- Closes one end of a hinge pin's bore in a prosthetic knee and keeps the pin from sliding out.
- All depths are from the lug's outer face. The lug has a recess 12.7 mm wide and 1.3 mm deep, then a 10 mm bore.
- The pin's end lies 3.5 mm deep. It has an M4 thread, 6.4 mm long.
- A frame wall passes 3 mm outside the lug's face as the knee bends.
- Prosthetists turn it with the 4 mm hexagon key that they already carry.
- Only small endwise forces; separate screws stop the pin from turning.
- In sight, and exposed to sweat and fresh water.
- 800 a year.

Sweat and water call for 316 stainless steel, and the forces are too small to need anything harder. The screw is turned from bar, then broached.

The head is 12.5 mm wide and seats on the recess's floor. A 4 mm key needs some depth, so the hexagon goes 2.4 mm into a head that is 2.5 mm tall. Only an 8.2 mm boss has that full height; the rim is 1.8 mm. The boss stands 1.2 mm out of the lug and passes the wall with 1.8 mm to spare.

Below the head, a plain 9.8 mm shank fills the bore for 2.1 mm. It stops 0.1 mm short of the pin, so the head, not the shank, takes the tightening. The M4 end reaches 4.9 mm into the pin.

The part in FreeCAD (millimetres):

```python
"""Pin screw. z = 0 is the recess's floor, 1.3 mm below the lug's outer face; +z points out of the lug."""

import math
import FreeCAD as App
import Part
from FreeCAD import Vector

LEAD = 0.4  # chamfer of the head's edge and of the socket's mouth
POINT = math.tan(math.radians(31))  # slope of a drill's point
LUG_HALF = 17.5
PIN_D, PIN_HALF, PIN_THREAD = 10, 14, 4  # the pin's diameter, half its length, and its thread
PIN_HEAD_D, PIN_HEAD_T, PIN_HEAD_SUNK, PIN_SCREW_L, PIN_KEY = 12.5, 2.5, 1.3, 5, 4
PIN_BOSS_D, PIN_RIM_T = 8.2, 1.8  # the step in the screw's head


def polar(r, angle):
    return r * math.cos(math.radians(angle)), r * math.sin(math.radians(angle))


def half_section(points):
    """The half section (r, z) of a round piece."""
    return Part.Face(Part.makePolygon([Vector(r, 0, z) for r, z in points + points[:1]]))


def drilled(d, depth, lead=0.0):
    """A blind hole below z = 0 that ends in the drill's point."""
    mouth = [(d / 2 + lead, 0), (d / 2, -lead)] if lead else [(d / 2, 0)]
    section = half_section([(0, 0), *mouth, (d / 2, -depth), (0, -depth - d / 2 * POINT)])
    return section.revolve(Vector(0, 0, 0), Vector(0, 0, 1), 360)


def hexagon(key, depth):
    """A hexagon socket below z = 0."""
    points = [Vector(*polar(key / math.sqrt(3), 60 * k), 0) for k in range(6)]
    return Part.Face(Part.makePolygon(points + points[:1])).extrude(Vector(0, 0, -depth))


PIN_NECK, PIN_ROOT = LUG_HALF - PIN_HEAD_SUNK - PIN_HALF - 0.1, 1.5
PIN_HEAD = [(PIN_BOSS_D / 2, PIN_HEAD_T), (PIN_BOSS_D / 2, PIN_RIM_T), (PIN_HEAD_D / 2 - LEAD, PIN_RIM_T), (PIN_HEAD_D / 2, PIN_RIM_T - LEAD), (PIN_HEAD_D / 2, 0)]
PIN_SHANK = [(PIN_D / 2 - 0.1, 0), (PIN_D / 2 - 0.1, -PIN_NECK), (PIN_ROOT, -PIN_NECK), (PIN_ROOT, -PIN_NECK - 1.1), (PIN_THREAD / 2, -PIN_NECK - 1.1), (PIN_THREAD / 2, 0.5 - PIN_NECK - PIN_SCREW_L),
             (PIN_ROOT, -PIN_NECK - PIN_SCREW_L)]
PIN_SOCKET = 2.4, 3  # depth of the hexagon and of its drilling

screw = half_section([(0, PIN_HEAD_T), *PIN_HEAD, *PIN_SHANK, (0, PIN_SHANK[-1][1])]).revolve(Vector(0, 0, 0), Vector(0, 0, 1), 360)
top = Vector(0, 0, PIN_HEAD_T)
screw = screw.cut(hexagon(PIN_KEY, PIN_SOCKET[0]).translated(top))
screw = screw.cut(drilled(PIN_KEY, PIN_SOCKET[1], LEAD).translated(top))

result = screw.removeSplitter()
Part.show(result)
```
